A race car's 130 g battery, 114 mm long across the car, 22.5 mm thick and 46 mm high with round top and bottom, must be held on edge, its centre 35 mm above the chassis plate, through a crash that throws it forward with 26 N, yet come out by hand. From the plate's top under that centre, x forward: the plate has 3.4 mm holes at y = ±24 and 3.1 mm holes at ±17; each battery end has a recess 1 mm deep whose lower edge is at z = 17.5; a 3 mm foam pad presses the battery from the front. Motor brackets stand at x = -13 for y = ±42 to 46, board feet 12 mm high at x = 16 for y = ±24.5 to 41.5, and a 15.6 x 8 mm battery plug needs a place at the left end; 1,000 a year.

Walls, snaps and a plug clip in one piece mean moulding, and PA6-GF30 springs without creeping much. Everything is drawn upward, and blades that reach up from below form the undersides of the snaps.

Four ribs with round seats carry the battery. The front and back cheeks rise to 36.5 mm, just above its centre, so that a crash can't tip it over them. Thrown forward, 26 N acts at the battery's centre, 16.5 mm above the ribs, and the 2.4 mm wall, which draft thins to 2.1 mm there, sees about 11 MPa, which PA6-GF30 bears easily. The front wall leaves 2 mm for the pad.

A barb in each end wall reaches 0.75 mm into the battery's recess; a thumb on the wall frees it. The back wall is only 76 mm long, and so ends before the motor brackets.

At the left end two ribs hold the plug on edge at 13.5 mm, above the board's foot, and a 2 mm finger presses it to the wall. Two pegs and two M3 inserts match the plate's holes.

The part in CadQuery (millimetres):

```python
"""Battery cradle."""

import math
import cadquery as cq

SIDES = (-1, 1)  # right, left
DRAFT = 0.5
FLANGE = 4.3  # feet that take an insert
INSERT_D = 4
PEG_D = 2.95
PEG_L = 2.4
CHAMFER = 0.3
PLATE_Z, PLATE_T = 12, 3
DECK = PLATE_Z + PLATE_T
BATTERY_Z = 50
BATTERY_L = 114
BATTERY_H = 46
BATTERY_T = 22.5
CAP_RIM = 5.5
CRADLE_H, CRADLE_WALL, CRADLE_BACK_L, CRADLE_END_X, CRADLE_PLAY = 27, 2.4, 76, -4, 0.4
CRADLE_BACK_X = 0.2 - BATTERY_T / 2  # the foot of the back wall; its draft leaves the battery room
CRADLE_RIBS, CRADLE_RIB_H, CRADLE_SCREW_Y, CRADLE_PEG_Y = (-36, -12, 12, 36), 18.5, 24, 17
CHEEK_L, CHEEK_H = 56, 36.5  # they grip the battery at its centre of mass
PAD_T = 3
PAD_SQUEEZE = 1
PAD_H = 12
PAD_Z = CHEEK_H - PAD_H / 2 - 0.5
CATCH, CATCH_W, CATCH_H = 0.75, 4.4, 6  # a barb in each end wall snaps into the cap's recess; a thumb on the wall frees it
CATCH_Z = BATTERY_Z - BATTERY_H / 2 + CAP_RIM + 0.55 - DECK
PLUG_T = 8
PLUG_CLIP_Y, PLUG_CLIP_W, PLUG_RIB_T, PLUG_SEAT, PLUG_SEAT_L = 51, 17, 2, 13.5, 6  # two ribs carry the plug above the board's foot
PLUG_FINGER_T, PLUG_FINGER_H, PLUG_FINGER_ROOT, PLUG_ROOM = 2, 30, 4, 0.5  # a finger on the ribs' low ends presses it to the front wall
PLUG_BEAD_W, PLUG_BEAD_Z, PLUG_GRIP = 7, 25, 0.5  # only the finger's bead touches the plug


def patch(u0, u1, v0, v1, z=0):
    """A rectangle between two corners, at height z."""
    return cq.Workplane("XY", origin=(0, 0, z)).moveTo((u0 + u1) / 2, (v0 + v1) / 2).rect(abs(u1 - u0), abs(v1 - v0))


def turned(profile):
    """A round piece about the z axis, from (radius, z)."""
    points = [(0, profile[0][1]), *profile, (0, profile[-1][1])]
    return cq.Workplane("XZ").polyline(points).close().revolve(360, (0, 0, 0), (0, 1, 0))


def drafted(length):
    return length * math.tan(math.radians(DRAFT))


def peg():
    """It hangs under z = 0."""
    return turned([(PEG_D / 2 - 0.4, -PEG_L), (PEG_D / 2 - 0.02, 0.6 - PEG_L), (PEG_D / 2, 0)])


def insert_hole(depth, d=INSERT_D):
    """Its mouth is at z = 0."""
    return turned([(d / 2 + CHAMFER, 0), (d / 2, CHAMFER), (d / 2, depth)])


def catch_window(side):
    """The room under a barb, through which the mould reaches it."""
    tip, wall = BATTERY_L / 2 - CATCH, BATTERY_L / 2 + CRADLE_PLAY
    return cq.Workplane(obj=cq.Solid.makeLoft([
        patch(-CATCH_W / 2 - more, CATCH_W / 2 + more, side * (tip - more), side * (wall + 0.3 + more / 5), z).val()
        for z, more in ((0, 1), (CATCH_Z, 0))]))


def cradle_front():
    """The foot of the front wall, on the battery's side."""
    return BATTERY_T / 2 + PAD_T - PAD_SQUEEZE - drafted(PAD_Z)


def plug_clip_faces():
    """The crest of the bead, and the foot of its finger."""
    plug = cradle_front() + CRADLE_WALL + PLUG_T
    return plug - PLUG_GRIP - drafted(PLUG_BEAD_Z), plug + PLUG_ROOM - 2 * drafted(PLUG_SEAT)


def bead_window():
    """The room under the plug clip's bead, through which the mould reaches it."""
    (crest, finger), half = plug_clip_faces(), PLUG_BEAD_W / 2
    return cq.Workplane(obj=cq.Solid.makeLoft([
        patch(crest - more, finger + drafted(PLUG_BEAD_Z) + 0.05 + more / 6, PLUG_CLIP_Y - half - more, PLUG_CLIP_Y + half + more, z).val()
        for z, more in ((0, 1.5), (PLUG_BEAD_Z, 0))]))


back, front, end = CRADLE_BACK_X, cradle_front(), BATTERY_L / 2 + CRADLE_PLAY
outer_x, outer_y = front + CRADLE_WALL, end + CRADLE_WALL
cradle = (
    cq.Workplane("XY")
    .polyline([(CRADLE_END_X, -outer_y), (outer_x, -outer_y), (outer_x, outer_y), (CRADLE_END_X, outer_y),
               (CRADLE_END_X, end), (front, end), (front, -end), (CRADLE_END_X, -end)])
    .close()
    .extrude(CRADLE_H, taper=DRAFT)
)
cradle = cradle.union(patch(back - CRADLE_WALL, back, -CRADLE_BACK_L / 2, CRADLE_BACK_L / 2).extrude(CRADLE_H, taper=DRAFT))
for s in SIDES:
    tip, root = s * (BATTERY_L / 2 - CATCH), s * (end + 0.5)
    barb = [(tip, CATCH_Z), (tip + s * 0.02, CATCH_Z + 1), (root, CATCH_Z + CATCH_H), (root, CATCH_Z)]
    cradle = cradle.union(cq.Workplane("YZ").polyline(barb).close().extrude(CATCH_W / 2, both=True))
    cradle = cradle.cut(catch_window(s))

# The plug's clip
(crest, finger), (near, far) = plug_clip_faces(), (PLUG_CLIP_Y + s * PLUG_CLIP_W / 2 for s in SIDES)
cradle = cradle.union(patch(finger, finger + PLUG_FINGER_T, near, far).extrude(PLUG_FINGER_H, taper=DRAFT))
for y in (near, far - PLUG_RIB_T):
    cradle = cradle.union(patch(outer_x - 1, outer_x + PLUG_SEAT_L, y, y + PLUG_RIB_T).extrude(PLUG_SEAT, taper=DRAFT))
    cradle = cradle.union(patch(outer_x - 1, finger + 1, y, y + PLUG_RIB_T).extrude(PLUG_FINGER_ROOT, taper=DRAFT))
bead = [(crest, PLUG_BEAD_Z), (crest + 0.02, PLUG_BEAD_Z + 1), (finger + 0.5, PLUG_FINGER_H), (finger + 0.5, PLUG_BEAD_Z)]
cradle = cradle.union(
    cq.Workplane("XZ", origin=(0, PLUG_CLIP_Y, 0)).polyline(bead).close().extrude(PLUG_BEAD_W / 2, both=True)
)
cradle = cradle.cut(bead_window())

for x in (back - CRADLE_WALL, front):
    cradle = cradle.union(patch(x, x + CRADLE_WALL, -CHEEK_L / 2, CHEEK_L / 2).extrude(CHEEK_H, taper=DRAFT))
for y in CRADLE_RIBS:
    cradle = cradle.union(patch(back - 1, front + 1, y - 0.8, y + 0.8).extrude(CRADLE_RIB_H, taper=DRAFT))
cradle = cradle.cut(
    cq.Workplane("XZ", origin=(0, BATTERY_L / 2 - 1, BATTERY_Z - DECK - (BATTERY_H - BATTERY_T) / 2))
    .circle(BATTERY_T / 2)
    .extrude(BATTERY_L - 2)
)
cradle = cradle.union(patch(back - 1, front + 1, CRADLE_RIBS[0], CRADLE_RIBS[-1]).extrude(CRADLE_WALL))
for s in SIDES:
    screw = (0, s * CRADLE_SCREW_Y, 0)
    cradle = cradle.union(turned([(INSERT_D + 0.2, 0), (INSERT_D, FLANGE)]).translate(screw))
    cradle = cradle.cut(insert_hole(FLANGE).translate(screw))
    cradle = cradle.union(peg().translate((0, s * CRADLE_PEG_Y, 0)))

result = cradle
```
